In a mains heater, air blows between two heat sinks. This part roofs that tunnel, steadies the sinks and carries electronics above them. x runs rearward from the case's front edge, y from the centreline, z from the sinks' tops.

- Sink screws, M4: x 76 and 160, y ±33.5.
- Fan's back: x 36.7. Rear panel's inside: x 281.3, with M4 screws from behind at y ±61, z 11. The panel is painted, but left bare under these screws' toothed washers.
- Case sides: y ±83.8.
- Board standoffs, 4.2 holes: x 57 and 127, y ±40; x 173.5 and 236.5, y 31.5 and 64.5.
- Choke nut, 6.4 hole: (194, -40).
- Wire grommets, 20 holes: (199, 3), (226, 3), (260, 32), (148, ±56).
- Cable ties near (164, 10) and (153, -10).
- Carries about 0.5 kg; must be earthed through its screws.
- 3,000 a year.

One folded sheet can be roof, shelf and brace together. I use 1.2 mm galvanised steel, because its bare zinc needs no masking for earth contact. The earth comes from the painted rear panel: through the toothed washers on its bare seats, the two screws and their threads in this part.

The floor starts at x 38, just behind the fan, so little air escapes upward, and runs back to the rear panel. It is 144 mm wide, with 12 mm rims folded up along both sides against sagging and drumming. At the back an 18 mm flange stands against the panel. Two drawn M4 collars in it take the panel's screws, so the sinks are held at the top as well as at the foot.

The cable ties pass under two bridges, 18 x 4 mm and 3 mm high, pushed up out of the sheet. They need no extra piece. The remaining holes follow the boards, the choke and the grommets, and are all punched before folding.

The model, in build123d:

```python
"""Deck. Here z runs from the ground under the heater's feet; the sinks' tops lie at DECK_Z, 99.8."""

import math
from build123d import *

UP = (Align.CENTER, Align.CENTER, Align.MIN)
SIDES = (-1, 1)
CLEAR = {3: 3.4, 4: 4.5, 5: 5.5}  # ISO 273 medium
CLINCH_HOLE, STANDOFF_D, STANDOFF_H = 6.4, 4.2, 10
SHEET, BEND_R = 1.2, 1.2
COLLAR_H = 1.3  # drawn collar, tapped M4
TIE_L, TIE_W, TIE_H = 18, 4, 3  # lanced bridge for a cable tie
CASE_L = 283
FOOT_H = 12
PANEL_IN = 0.5
REAR_X = CASE_L - PANEL_IN
BASE_Z = FOOT_H + SHEET
BASE_IN = 3.5
BASE_RIM_IN = 18
BOARD_T = 1.6
POWER_Z = BASE_Z + STANDOFF_H
SINK_X = 118
SINK_Y = 38
SINK_GAP = 3
SINK_H = 72
SINK_BASE = 9
SINK_FOOT_SCREWS = 128
SINK_TOP_SCREWS = 84
POWER_TOP = POWER_Z + BOARD_T
SINK_Z = POWER_TOP + SINK_GAP
DECK_Z, DECK_FRONT, DECK_W, DECK_RIM, DECK_BACK_H = SINK_Z + SINK_H, 38, 144, 12, 18
DECK_TOP, DECK_SCREWS = DECK_Z + SHEET, [(s * 61, DECK_Z + 11) for s in SIDES]
CONTROL_X = 92
CONTROL_HOLES = [(a * 35, b * 40) for a in SIDES for b in SIDES]
SUPPLY_AT = (205, 48)
SUPPLY_HOLES = [(a * 31.5, b * 16.5) for a in SIDES for b in SIDES]
GROMMETS = {"link": (199, 3), "lead": (226, 3), "mains": (260, 32), "drive": (148, -56), "thermostat": (148, 56)}
GROMMET_HOLE, TIES_AT = 20, [(164, 10), (153, -10)]  # ties for the socket's cores and the handpiece's signals
CHOKE_AT = (194, -40)


def seat(at, way, x=None):
    """A place whose z points along way."""
    return Plane(origin=at, x_dir=x, z_dir=way).location


BACK = seat((REAR_X, 0, 0), (1, 0, 0), (0, 1, 0))
BEHIND = Pos(0, 0, -SHEET) * Rot(180, 0, 0)  # from a sheet's outer face to its inner one
DECK_COLLARS = [BACK * Pos(*at, -SHEET) * BEHIND for at in DECK_SCREWS]
SINK_FEET, SINK_TOPS = ([(SINK_X + a * apart / 2, b * (SINK_Y - SINK_BASE / 2)) for a in SIDES for b in SIDES] for apart in (SINK_FOOT_SCREWS, SINK_TOP_SCREWS))
DECK_POSTS = [(CONTROL_X + x, y) for x, y in CONTROL_HOLES] + [(SUPPLY_AT[0] + x, SUPPLY_AT[1] + y) for x, y in SUPPLY_HOLES]
TIES = [Pos(*at, DECK_TOP) for at in TIES_AT]


def folded(*corners):
    """The section of a folded sheet; the corners of its outer face run anticlockwise."""
    at, *rest = map(Vector, corners)
    with BuildSketch(mode=Mode.PRIVATE) as section:
        with BuildLine():
            for corner, onward in zip(rest, rest[1:]):
                before, after = (corner - at).normalized(), (onward - corner).normalized()
                setback = (BEND_R + SHEET) * math.tan(math.radians(before.get_angle(after) / 2))
                Line(at, corner - before * setback)
                at = corner + after * setback
                TangentArc(corner - before * setback, at, tangent=before)
            Line(at, rest[-1])
            offset(amount=SHEET, side=Side.LEFT)
        make_face()
    return section.sketch


def tie_bridge():
    with BuildPart(mode=Mode.PRIVATE) as form:
        with BuildSketch(Plane.XZ):
            Trapezoid(TIE_L, TIE_H, 45, align=(Align.CENTER, Align.MIN))
        extrude(amount=TIE_W / 2, both=True)
    return form.part


def lance(form, places):
    """Bridges, pushed up out of the sheet."""
    add([place * form for place in places])
    add([place * Pos(0, 0, -SHEET) * form for place in places], mode=Mode.SUBTRACT)


def pierce(places, d):
    """Holes through one thickness of sheet."""
    with Locations(*places):
        Cylinder(d / 2, 2 * (SHEET + COLLAR_H), mode=Mode.SUBTRACT)


def collars(places):
    """Drawn collars, tapped M4, that stand on the given places."""
    with Locations(*places):
        Cylinder((4 + SHEET) / 2, COLLAR_H, align=UP)
    pierce(places, 4)


def tray(z, wide, rim, start, end):
    """A floor with a rim folded up along each side."""
    section = folded((-wide / 2, z + rim), (-wide / 2, z), (wide / 2, z), (wide / 2, z + rim))
    extrude(Plane.YZ.offset(start) * section, amount=end - start, dir=(1, 0, 0))


back = REAR_X - SHEET
with BuildPart() as deck:
    extrude(Plane.XZ * folded((DECK_FRONT, DECK_Z), (back, DECK_Z), (back, DECK_Z + DECK_BACK_H)), amount=DECK_W / 2 - BASE_IN, both=True)
    tray(DECK_Z, DECK_W, DECK_RIM, DECK_FRONT, CASE_L - BASE_RIM_IN)
    collars(DECK_COLLARS)
    lance(tie_bridge(), TIES)
    for spots, d in ((SINK_TOPS, CLEAR[4]), (DECK_POSTS, STANDOFF_D), (GROMMETS.values(), GROMMET_HOLE), ([CHOKE_AT], CLINCH_HOLE)):
        pierce([(x, y, DECK_Z) for x, y in spots], d)

result = deck.part
```
